Between a mill's vertical guides and its tilting cradle sits a housing that carries the tilt drive, 40 a year. From the tilt axis, in the plane of the guide blocks' faces, the four blocks (20 mm wide, M3 holes 15 x 10) are at ±42.5 across and ±40 up, a screw-nut foot 62 x 25 mm, 2.5 mm proud of the plane, bears between 33 and 58 below the axis with 1.1 kN, and the column's 56 mm wide bearing block stands 2 mm proud of the plane. In front, a reducer has its 73 mm flange face at 32 mm, a 56 mm pilot and eight holes on a 65 circle; a bearing of 80 mm bore lies at 27 to 37, and the cradle's back at 25 carries a 4 mm pin, 4 mm proud at 54.25 mm radius and, untilted, 36 degrees below level on the right, that must stop the tilt just past -30 and +120 degrees against 28 N m, among chips. An M5 x 0.5 home sensor in the housing must face a 5 mm steel pin in the cradle's back, which at -30 degrees stands at the same radius, 10 degrees below level on the left. The motor's leads leave on that side too, held by a clip with an M4 screw.

Reducer pilot and bearing boss must share one axis, so both are cut in one clamping from the front, in 6061-T6. The body is a disc 117 mm across and 24.5 thick, with a 108 mm square plate merged into its back to reach the guide blocks.

The boss measures 79.98 mm, so the bearing slides on and can come off with the cradle. A 7 mm deck inside it clamps the reducer's flange, and the motor passes through a 74 mm pocket from behind.

A relief 2.5 mm deep clears the proud bearing block by 0.5 mm and seats the nut's foot, which a 6 mm dowel and four M5 hold. The stop is an arc groove, 4.6 wide and 4.5 deep, which stops the pin 1.3 degrees past each limit. It lies wholly below the axis, where chips do not fall in. At 28 N m the pin presses on its end with 516 N. A side channel 12 mm deep lets the motor leads out.

The model, in build123d:

```python
"""Tilt housing."""

import math
from dataclasses import dataclass
from build123d import *

FRONT = (0, -1, 0)
BACK = (0, 1, 0)
CUT = Mode.SUBTRACT
PAST = 20  # how far an open cut runs past the piece
LEAD_IN = 0.5  # chamfer of seats and spigots
SLIP = 0.02
PITCH = {2.5: 0.45, 3: 0.5, 4: 0.7, 5: 0.8, 8: 1.25, 10: 1.5}
CLEARANCE = {3: 3.4, 4: 4.5, 5: 5.5, 8: 9}
COUNTERBORE = {3: 6, 4: 8, 5: 9.5, 8: 14}
COUNTERSINK = {3: 6.72}  # ISO 10642


@dataclass
class Holes:
    """A pattern of like holes. kind: tap, clear (for a screw), ream or drill; at: their mouths; way: into the metal."""
    kind: str
    size: float
    way: tuple
    at: list
    depth: float
    sink: float = 0  # counterbore depth
    countersunk: bool = False
    through: bool = False
    fine: float = 0  # pitch, if not coarse
    fit: float = 0  # what the reamer is over size

    @property
    def pitch(self):
        return self.fine or PITCH[self.size]

    @property
    def drill(self):
        if self.kind == "tap":
            return round(self.size - self.pitch + 0.01, 1)
        return CLEARANCE[self.size] if self.kind == "clear" else self.size - 0.2 * (self.kind == "ream")

    @property
    def drill_depth(self):
        if self.through or self.kind in ("clear", "drill"):
            return self.depth
        return self.depth + (3 * self.pitch if self.kind == "tap" else 1)


def both(v):
    return (-v, v)


def polar(radius, angle):
    return radius * math.cos(math.radians(angle)), radius * math.sin(math.radians(angle))


def circle_of(diameter, count):
    return [polar(diameter / 2, (k + 0.5) * 360 / count) for k in range(count)]


GUIDE_W = 20
GUIDE_H = 10
GUIDE_HOLES = [(across, along) for across in both(7.5) for along in both(5)]
GUIDE_GRIP = 5.5  # metal under the heads of a block's screws, which end 0.5 short of the floor of its holes
RING_BORE = 80
RING_W = 10
RING_SLIP_D = RING_BORE - 0.02
SWITCH_D = 5
SWITCH_PITCH = 0.5
BUNDLES = LEAD_BUNDLE, KEEL_BUNDLE, CABLE_BUNDLE, FULL_BUNDLE = 3, 4, 5, 6  # bores of the cable clips, a little under what they grip
CLIP_REACH = {bundle: bundle / 2 + 8 for bundle in BUNDLES}
COLUMN_Y = 260
CRADLE_Y = 200  # the cradle's upright face
Y_RAIL_X = 42.5
Y_GUIDE_Z = 40
A_RANGE = (-30, 120)
Y_FOOT_SCREWS, Y_FOOT_DOWEL_Z = [(x, z) for half, z in ((25.5, -39), (8, -52)) for x in both(half)], -44  # from the A axis
POCKET_R = 10
NOSE_D = 56
CASE_D, CASE_Z, CASE_HOLES = 73, (-17, -12), circle_of(65, 8)
CASE_POCKET_D, RING_SHOULDER_D = CASE_D + 1, 83
CRADLE_R = 58.5
CRADLE_T = 25
CRADLE_WEB = 6
CRADLE_RECESS_Y = 10
TILT_RING_Y = 13
RING_SHIM_T = 0.4  # laminated shim between the boss's shoulder and the bearing, as peeled, 0.2 to 0.75, until the cradle's screws preload the bearing by 0.5 kN against the reducer's rollers
RING_SHIFT = 0.1  # play and preload push its inner ring this far past the outer one
RIM_R = 54.25
STOP_ANGLE = -36
STOP_GROOVE_W = 4.6
STOP_GROOVE_DEPTH = 4.5
STOP_ARC = (STOP_ANGLE - A_RANGE[1] - 1, STOP_ANGLE - A_RANGE[0] + 1)  # ends of the groove's middle line; with its play the pin lands 1.3 degrees past the range
HOME_ANGLE = 190
TILT_Y = COLUMN_Y - GUIDE_H
CARRIAGE_HALF, CARRIAGE_T, CARRIAGE_R, RIM_GAP = 54, 10, 4, 0.5
TILT_RIM = CRADLE_Y + CRADLE_T + RIM_GAP - TILT_Y
TILT_BOSS_END = CRADLE_Y + CRADLE_RECESS_Y + 1 - TILT_Y
TILT_DECK = CRADLE_Y + CRADLE_WEB - CASE_Z[1] - TILT_Y - TILT_BOSS_END
TILT_SHOULDER = CRADLE_Y + TILT_RING_Y - RING_SHIFT + RING_W + RING_SHIM_T - TILT_Y
RELIEF_HALF, RELIEF_DEPTH = Y_RAIL_X - GUIDE_W / 2, 2.5  # clears the bearing block
LEAD_WAY_Z, LEAD_WAY_DEPTH = (-16, 11), 12  # takes the motor leads with their clip, and lets the home sensor out sideways
WAY_CLIP_X, WAY_CLIP_Z = -42.5, 7
Y_GUIDES = [(x, z) for x in both(Y_RAIL_X) for z in both(Y_GUIDE_Z)]
TILT_GUIDE_SCREWS = Holes("clear", 3, BACK, [(x + a, TILT_RIM, z + b) for x, z in Y_GUIDES for a, b in GUIDE_HOLES
                                             if abs(x + a) > Y_RAIL_X or z + b < Y_GUIDE_Z], -TILT_RIM, sink=-TILT_RIM - GUIDE_GRIP)  # the rim covers one hole of each upper block
TILT_CASE_SCREWS = Holes("clear", 3, BACK, [(x, TILT_BOSS_END, z) for x, z in CASE_HOLES], TILT_DECK, sink=3.5)
TILT_NUT_SCREWS = Holes("clear", 5, BACK, [(x, TILT_RIM, z) for x, z in Y_FOOT_SCREWS], -TILT_RIM - RELIEF_DEPTH, sink=12)
TILT_NUT_DOWEL = Holes("ream", 6, FRONT, [(0, -RELIEF_DEPTH, Y_FOOT_DOWEL_Z)], 9, fit=SLIP)
TILT_CLIP_TAP = Holes("tap", 4, FRONT, [(WAY_CLIP_X, -LEAD_WAY_DEPTH, WAY_CLIP_Z - CLIP_REACH[LEAD_BUNDLE])], 8)
TILT_SWITCH_TAP = Holes("tap", SWITCH_D, FRONT, [(x, -LEAD_WAY_DEPTH, z) for x, z in [polar(RIM_R, HOME_ANGLE)]],
                        -TILT_RIM - LEAD_WAY_DEPTH, through=True, fine=SWITCH_PITCH)


def slab(x, y, z, radius=0, about=Axis.Z):
    """A box between limits, with its edges along one axis rounded."""
    x, y, z = sorted(x), sorted(y), sorted(z)
    with BuildPart() as box:
        with Locations((x[0], y[0], z[0])):
            Box(x[1] - x[0], y[1] - y[0], z[1] - z[0], align=Align.MIN)
        if radius:
            fillet(box.edges().filter_by(about), radius)
    return box.part


def turned(*outline):
    """A body of revolution about z through (diameter, z) points."""
    with BuildPart() as body:
        with BuildSketch(Plane.XZ):
            Polygon(*[(d / 2, z) for d, z in outline], align=None)
        revolve(axis=Axis.Z)
    return body.part


def facing(point, way):
    """The place at a point whose z axis points that way."""
    return Plane(origin=point, z_dir=way).location


def drill(*patterns):
    """Cuts hole patterns from the part being built."""
    for holes in patterns:
        wide = holes.drill if holes.kind == "clear" else holes.size + holes.fit
        outline = [(0, 0), (wide, 0)]
        if holes.sink:
            outline = [(0, 0), (COUNTERBORE[holes.size], 0), (COUNTERBORE[holes.size], holes.sink), (wide, holes.sink)]
        if holes.countersunk:
            outline = [(0, 0), (COUNTERSINK[holes.size], 0), (wide, (COUNTERSINK[holes.size] - wide) / 2)]
        outline.append((wide, holes.depth))
        if holes.drill_depth > holes.depth:
            outline += [(holes.drill, holes.depth), (holes.drill, holes.drill_depth)]
        hole = turned(*outline, (0, holes.drill_depth))
        with Locations(*[facing(mouth, holes.way) for mouth in holes.at]):
            add(hole, mode=CUT)


def ring_boss(diameter, length, shoulder):
    """The boss for a 6816 bearing, from its end at z = 0 down to its shoulder."""
    return turned((0, -length - shoulder), (RING_SHOULDER_D, -length - shoulder), (RING_SHOULDER_D, -length), (diameter, -length),
                  (diameter, -LEAD_IN), (diameter - 2 * LEAD_IN, 0), (0, 0))


def reducer_room(deck, depth):
    """Pilot bore and flange pocket for a reducer, from the boss's end at z = 0 down."""
    return turned((0, -depth), (CASE_POCKET_D, -depth), (CASE_POCKET_D, -deck), (NOSE_D + 2 * LEAD_IN, -deck),
                  (NOSE_D, LEAD_IN - deck), (NOSE_D, 0), (0, 0))


def rim_groove(y, arc, width, depth):
    """An arc groove about the A axis between two angles, from y back by its depth."""
    with BuildPart() as groove:
        with BuildSketch(Plane.XZ.offset(-y)):
            with BuildLine(mode=Mode.PRIVATE):
                path = CenterArc((0, 0), RIM_R, arc[0], arc[1] - arc[0])
            SlotArc(path, width)
        extrude(amount=depth, dir=BACK)
    return groove.part


with BuildPart() as housing:
    with BuildSketch(Plane.XZ):
        Circle(CRADLE_R)
    extrude(amount=-TILT_RIM)
    with BuildSketch(Plane.XZ) as plate:
        RectangleRounded(2 * CARRIAGE_HALF, 2 * CARRIAGE_HALF, CARRIAGE_R)
        Circle(CRADLE_R)
        fillet([v for v in plate.vertices() if 0.01 < min(abs(v.X), abs(v.Y)) < Y_GUIDE_Z], POCKET_R)
    extrude(amount=CARRIAGE_T)
    with Locations(facing((0, TILT_BOSS_END, 0), FRONT)):
        add(ring_boss(RING_SLIP_D, TILT_SHOULDER - TILT_BOSS_END, TILT_RIM - TILT_SHOULDER))
        add(reducer_room(TILT_DECK, -TILT_BOSS_END), mode=CUT)
    add(slab(both(RELIEF_HALF), (-RELIEF_DEPTH, 0), both(CRADLE_R + PAST)), mode=CUT)
    add(slab((-CRADLE_R, 0), (-LEAD_WAY_DEPTH, 0), LEAD_WAY_Z), mode=CUT)
    add(rim_groove(TILT_RIM, STOP_ARC, STOP_GROOVE_W, STOP_GROOVE_DEPTH), mode=CUT)  # for the stop pin
    drill(TILT_GUIDE_SCREWS, TILT_CASE_SCREWS, TILT_NUT_SCREWS, TILT_NUT_DOWEL, TILT_CLIP_TAP, TILT_SWITCH_TAP)

result = housing.part
```
